- Earthed housing of a surge module that is exchanged whole, from the front. 1,000 a year.
- Datum: middle of its underside, on a tray; z outward, mm.
- Tray: M4 studs at x ±123, y ±94, for feet welded to the side walls; washers 9 wide.
- Room: y -131 to 116, but the heads of cable bushings in the tray, at x -119 and -36, reach in to y -112.6, and rivet tips in its far wall to y 112.7.
- Board, 202 x 196, on standoffs at x ±93, y ±90; x -93, y -46 and -10; x -43, y 49. Phase terminals, 13 square, at x -93; 25.4 of air to earth is wanted.
- Left wall: grommets for 25 mm holes at y -64, -28 and 8, z 29.9; neutral lead at y 60, z 31.8; M5 earth stud at y 38, z 72.
- Right wall: signal lead at y -42, z 70.
- A flanged lid closes it, screwed from the sides. The monitor's face stands 63.8 above the lid and must stay behind a cover 163 above the tray.

The case is an open box, 228 x 218 x 98 mm, laser-cut from 1.5 mm galvanised steel and folded. The sheet needs no paint, and its bare zinc earths the module.

Its height comes from the cover: 98 + 63.8 = 161.8 mm, which leaves 1.2 mm. Its side walls stand 9 mm inside the studs, so the feet and their nuts are outside and the module comes off without being opened. The board has 11.5 mm beside it and 9.5 mm at its ends.

The end walls have 20 mm tabs that lie inside the side walls, with two rivets at each corner. Wall and tab are drilled together after folding, so errors in the bends cannot misalign the holes. The tabs stop below the lid's flanges.

Twelve holes near the rim take the lid's screws.

The phase terminals stand 13 mm from the left wall and only 7.5 mm from the screws in the standoffs, not the 25.4 wanted. The module's insulation must therefore be proved by test.

The part in FreeCAD (millimetres):

```python
"""Surge case. Tabs on its end walls are riveted inside its side walls."""

import math

import FreeCAD as App
import Part
from FreeCAD import Vector

BOX_T = 2
BEND_R = 2
CORNER_GAP = 0.3
RIVET_HOLE = 4.2
CASE_STUD = (5, 12)
LEAD_BUSHING = dict(hole=12, flats=10.8, head=15, proud=6.4, length=16, cord=6)
CASE_GROMMET, LINK_GROMMET = (10, 7, 14), (25, 18, 30)  # hole, bore, flange
CASE_LUG = dict(stud=5, palm=11, t=2, neck=8, drop=0, taper=5, barrel=9, d=6.8, bore=3.8)
SWITCH_AT = (-116, 334)
POLE_PITCH = 36
POLES = [-45 + POLE_PITCH * i for i in range(4)]
LINK_T = 3
CASE_AT, CASE_W, CASE_L, CASE_H, CASE_T = (91, 389), 228, 218, 98, 1.5
CASE_TAB, CASE_TAB_GAP, CASE_RIVET_IN, CASE_RIVET_H = 20, 0.05, 12, (25, 65)
LID_FLANGE, LID_SCREW_DROP, LID_SCREW_PITCH, LID_SIDE_SCREWS = 15, 8.5, 152, (-95, -46, -10, 55)  # two lie between the links
LID_SCREW_HOLE = 4.5
CORNER_POSTS, RETURN_POST, BOARD_POST_H = (186, 180), (-43, 49), 16
POWER_BOARD_T = 2.4
STANDOFF_D = 7.1
BOARD_TERMINAL = (13, 13, 10)
INLET_X = -93
EARTH_Y = 38
RETURN_Y = 60
EARTH_STUD_AT = (EARTH_Y, 72)  # on the case's left wall
SIGNAL_Y = -42
SIGNAL_H = 70


def spaced(count, pitch):
    """Evenly spaced places about 0."""
    return [pitch * (i - (count - 1) / 2) for i in range(count)]


def corners(size, at=(0, 0)):
    return [(at[0] + i * size[0] / 2, at[1] + j * size[1] / 2) for i in (-1, 1) for j in (-1, 1)]


WALL_RELIEF = BEND_R + 1.5 * BOX_T
CASE_RIVETS = [(e * (CASE_L / 2 - CASE_RIVET_IN), z) for e in (-1, 1) for z in CASE_RIVET_H]
INLET_Y = [SWITCH_AT[1] + y - CASE_AT[1] for y in POLES[1:]]  # each phase runs straight on from its pole
BOARD_POSTS = [*corners(CORNER_POSTS), *((INLET_X, y + POLE_PITCH / 2) for y in INLET_Y[:-1]), RETURN_POST]
BOARD_TOP = BOARD_POST_H + POWER_BOARD_T
BOARD_TERMINAL_TOP = BOARD_TOP + BOARD_TERMINAL[2]
LINK_ENTRIES = [(y, BOARD_TERMINAL_TOP + LINK_T / 2) for y in INLET_Y]  # y and height, in the case's left wall
RETURN_ENTRY = (RETURN_Y, BOARD_TERMINAL_TOP + CASE_LUG["d"] / 2)


def line_edge(a, b):
    return Part.LineSegment(a, b).toShape()


def rounded(points, r):
    """Edges along points, whose square knees are rounded to radius r."""
    edges, start = [], points[0]
    for a, knee, b in zip(points, points[1:], points[2:]):
        u, v = (a - knee).normalize(), (b - knee).normalize()
        first, last = knee + u * r, knee + v * r
        middle = knee + (u + v) * (r * (1 - math.sqrt(0.5)))
        edges += [line_edge(start, first), Part.Arc(first, middle, last).toShape()]
        start = last
    return [*edges, line_edge(start, points[-1])]


def fold(line, t, r=BEND_R):
    """Section of a sheet folded square, always the same way: line is its middle, t its thickness, r the inside radius."""
    points = [Vector(*p) for p in line]
    ways = [(b - a).normalize() for a, b in zip(points, points[1:])]
    axis = ways[0].cross(ways[1])
    normals = [axis.cross(w) for w in ways]  # towards the inside of the bends
    mitres = [normals[0], *(m + n for m, n in zip(normals, normals[1:])), normals[-1]]
    inside = [p + m * (t / 2) for p, m in zip(points, mitres)]
    outside = [p - m * (t / 2) for p, m in zip(points, mitres)]
    return Part.Face(Part.Wire([
        *rounded(inside, r),
        line_edge(inside[-1], outside[-1]),
        *rounded(outside[::-1], r + t),
        line_edge(outside[0], inside[0]),
    ]))


def drills(places, d, way):
    """Cylinders of diameter d that run from places along way."""
    return [Part.makeCylinder(d / 2, way.Length, Vector(*p), way) for p in places]


def bushing_hole(at, hole, flats, **_):
    """Round hole with two flats, which keep strain reliefs from turning."""
    y, z = at
    r, h = hole / 2, flats / 2
    w = math.sqrt(r**2 - h**2)
    a, b, c, d = [Vector(0, y + i, z + j) for i, j in ((-w, -h), (w, -h), (w, h), (-w, h))]
    return Part.Face(Part.Wire([
        line_edge(a, b),
        Part.Arc(b, Vector(0, y + r, z), c).toShape(),
        line_edge(c, d),
        Part.Arc(d, Vector(0, y - r, z), a).toShape(),
    ]))


def lid_screw_holes(top, d):
    """The holes in the end walls and in the side walls, for a lid whose face lies at top."""
    z = top - LID_SCREW_DROP
    ends = drills([(x, -CASE_L, z) for x in spaced(2, LID_SCREW_PITCH)], d, Vector(0, 2 * CASE_L, 0))
    sides = drills([(-CASE_W, y, z) for y in LID_SIDE_SCREWS], d, Vector(2 * CASE_W, 0, 0))
    return ends, sides


t, x, y = CASE_T / 2, (CASE_W - CASE_T) / 2, (CASE_L - CASE_T) / 2
tab_x, tab_y, tab_low = x - CASE_T - CASE_TAB_GAP, CASE_L / 2 - CASE_TAB, WALL_RELIEF + CASE_T
half_l, half_w = CASE_L / 2 - WALL_RELIEF, CASE_W / 2 - CASE_T - WALL_RELIEF

side_line = [(-x, -half_l, CASE_H), (-x, -half_l, t), (x, -half_l, t), (x, -half_l, CASE_H)]
end_line = [(-half_w, -y, CASE_H), (-half_w, -y, t), (-half_w, y, t), (-half_w, y, CASE_H)]
case = fold(side_line, CASE_T).extrude(Vector(0, 2 * half_l, 0))
sheets = [fold(end_line, CASE_T).extrude(Vector(2 * half_w, 0, 0))]
for s in (-1, 1):
    sheets.append(Part.makeBox(CASE_T, CASE_L, CASE_H - WALL_RELIEF, Vector(s * x - t, -CASE_L / 2, WALL_RELIEF)))
    tabs = [(-tab_x, s * tab_y, tab_low), (-tab_x, s * y, tab_low), (tab_x, s * y, tab_low), (tab_x, s * tab_y, tab_low)]
    sheets.append(fold(tabs, CASE_T).extrude(Vector(0, 0, CASE_H - LID_FLANGE - CASE_T - tab_low)))
    reach = tab_x + t - CORNER_GAP
    sheets.append(Part.makeBox(2 * reach, CASE_T, LID_FLANGE, Vector(-reach, s * y - t, CASE_H - LID_FLANGE)))  # closes the corners above the tabs
for sheet in sheets:
    case = case.fuse(sheet).removeSplitter()

left, right = Vector(-CASE_W, 0, 0), Vector(CASE_W, 0, 0)
for holes in (
    drills([(px, py, 0) for px, py in BOARD_POSTS], STANDOFF_D, Vector(0, 0, CASE_T)),
    drills([(0, *p) for p in LINK_ENTRIES], LINK_GROMMET[0] + 0.2, left),
    [bushing_hole(RETURN_ENTRY, **LEAD_BUSHING).extrude(left)],
    drills([(0, *EARTH_STUD_AT)], CASE_STUD[0], left),
    drills([(0, SIGNAL_Y, SIGNAL_H)], CASE_GROMMET[0] + 0.2, right),
    drills([(-CASE_W, *p) for p in CASE_RIVETS], RIVET_HOLE, right * 2),
    *lid_screw_holes(CASE_H, LID_SCREW_HOLE),
):
    case = case.cut(holes)

result = case.removeSplitter()
Part.show(result)
```
